A machine head of about 35 kg, centred 200 mm behind this part, is carried by it and set to heights over a 180 mm range. The head rests on its top with three upright M10 screws, at 0 and ±30 mm across. The part bears on the front of two posts, each 40 mm wide, 110 mm between centres. Each post has two M10 threads 54 mm apart; measured down from the head's underside, they lie at 26 and 80 mm at the lowest setting and at 206 and 260 at the highest. On the centreline behind, a lifting block has M8 threads 215 and 268 mm down. At the lowest setting there is a floor plate 306 mm down. Thirty a year.

The head tips the part with 35 × 9.81 × 0.2 = 69 N·m, and it must not creep once set. It is a flat bar of S235, 150 × 25 mm and 288 long: as wide as the two posts together and 18 mm short of the floor plate.

Two upright slots, 11 mm wide, each serve both bolts of a post. Their length of 236 mm between end centres is the 54 mm of bolt spacing, the 180 of travel and 1 spare at each end. Beside the slots 128 mm of width remains in all, so the bending gives 69,000 / (128 × 25² / 6) = 5 MPa. The thickness is there for the M10 threads in the top edge, which are 20 mm deep and keep 7.5 mm of wall.

Bright bar is already flat enough to slide on the posts. It is sawn, its ends and slots are milled, and it is blackened.

The model, in CadQuery:

```python
"""Head slide, lying on its back: y = 0 is the head's underside and y points up; z = 0 is the face on the posts.

The heights among the constants are from the machine's floor, with the head set for a can 130 high.
"""

import cadquery as cq

SIDES = (-1, 1)  # front and rear, or left and right
PITCH = {4: 0.7, 5: 0.8, 6: 1, 8: 1.25, 10: 1.5, 12: 1.75}
CLEAR = {4: 4.5, 5: 5.5, 6: 6.6, 8: 9, 10: 11, 12: 13.5}
CAN_HIGH = 130
LIFT = (80 - CAN_HIGH, 260 - CAN_HIGH)
COLUMN_W = 150
SLIDE_T = 25
SLIDE_FOOT = 830
COLUMN_POST_X = 55
CLAMP_BOLT_Z, NUT_SCREW_Z, HEAD_SCREW_X = (988, 1042), (850, 903), (-30, 0, 30)
HEAD_Z = 1118


def tapped(d, depth, origin):
    """Blind thread going down -y from origin, with the core hole three pitches deeper."""
    r, deep = (d - PITCH[d]) / 2, depth + 3 * PITCH[d]
    return (
        cq.Workplane("XY", origin=origin)
        .polyline([(0, 0), (d / 2, 0), (d / 2, -depth), (r, -depth), (r, -deep), (0, -deep - 0.6 * r)])
        .close()
        .revolve(360, (0, 0), (0, 1))
    )


low, high = CLAMP_BOLT_Z[0] - LIFT[1] - 1, CLAMP_BOLT_Z[1] - LIFT[0] + 1
slide = (
    cq.Workplane("XY")
    .moveTo(0, (SLIDE_FOOT - HEAD_Z) / 2)
    .rect(COLUMN_W, HEAD_Z - SLIDE_FOOT)
    .pushPoints([(s * COLUMN_POST_X, (low + high) / 2 - HEAD_Z) for s in SIDES])
    .slot2D(high - low + CLEAR[10], CLEAR[10], 90)
    .pushPoints([(0, z - HEAD_Z) for z in NUT_SCREW_Z])
    .circle(CLEAR[8] / 2)
    .extrude(SLIDE_T)
)
for x in HEAD_SCREW_X:
    slide = slide.cut(tapped(10, 20, (x, 0, SLIDE_T / 2)))

result = slide
```
